The 3 mm end walls of an oil-filled transformer tank need inside stiffeners centred 46, 790 and 1,030 mm above the base on one end and 1,030 mm on the other, in a tank 567 mm deep from rear panel to front wall, with 10 mm inside radii at the front corners. The tightest place is 89 mm high, between floor and fin openings, and 400 V leads 58 mm inside the wall need 8 mm of clearance. Each stiffener holds up to 490 mm of wall height against 28 kPa in oil of up to 100 °C, and the two at 1,030 mm each back two lifting hooks, 102 and 468 mm from the panel, each pulled up with at worst 11.5 kN at 130 mm outside the wall, and carry a 180 × 40 mm lug on top, centred 345 mm from the panel, with 4.6 kN from the core. A front-wall stiffener of the same section, also centred at 1,030 mm, is welded between the front ends of these two. The end walls take 1,200 stiffeners a year.

Pressure bends this stiffener and the hooks twist it, so I close a box against the wall: a channel of 4 mm S235, laser-cut, folded and welded on by its legs.

- It is 80 mm wide, which fits the 89 mm place, so one part serves all four.
- It is 35 mm deep, which leaves 23 mm to the leads.
- Pressure gives 0.028 × 490 × 567² / 8 = 550 Nm. With the wall behind it the section has about 10.5 cm³, so the stress is some 53 MPa.
- A hook twists it with 11.5 × 130 = 1,500 Nm. With both hooks pulled, each end takes one hook's twist: the rear end is welded to the panel, and the front end to the front-wall stiffener. Without that front weld the panel end would take both. The box encloses about 2,600 mm², so shear in the 3 mm wall is 1,500,000 / (2 × 2,600 × 3) = 96 MPa. An open section would twist far more.
- At 555 mm long it starts at the panel and stops 2 mm before the corner's bend, so its legs lie on flat wall.

The model, in build123d:

```python
"""End girder."""

from functools import cache
from build123d import *

GIRDER_W, GIRDER_D, GIRDER_T, END_GIRDER_L = 80, 35, 4, 555


def bent(points, t, *radii):
    """Section of a strip t thick that lies to the left of the points, bent at inside radius t or at the radii in turn."""
    path = [Vector(p) for p in points]
    lefts = [Vector(0, 0, 1).cross(b - a).normalized() for a, b in zip(path, path[1:])]
    mitres = [lefts[0], *((a + b) / (1 + a.dot(b)) for a, b in zip(lefts, lefts[1:])), lefts[-1]]
    back = [p + m * t for p, m in zip(path, mitres)]
    with BuildSketch() as section:
        Polygon(*path, *back[::-1], align=None)
        for k in range(1, len(path) - 1):
            outside, inside = (path[k], back[k]) if lefts[k - 1].cross(lefts[k]).Z > 0 else (back[k], path[k])
            r = radii[(k - 1) % len(radii)] if radii else t
            fillet(section.vertices().sort_by_distance(inside)[0], r)
            fillet(section.vertices().sort_by_distance(outside)[0], r + t)
    return section.sketch


def trough(width, depth, t):
    """Section of a folded channel that stands on its legs on the x axis."""
    return bent([(width / 2, 0), (width / 2, depth), (-width / 2, depth), (-width / 2, 0)], t)


def rib(length, width, depth, t):
    with BuildPart() as part:
        extrude(Plane.YZ * trough(width, depth, t), length / 2, both=True)
    return part.part


@cache
def make_end_girder():
    """Behind each pair of lifting hooks, and above and below the side fins."""
    return rib(END_GIRDER_L, GIRDER_W, GIRDER_D, GIRDER_T)


result = make_end_girder()
```
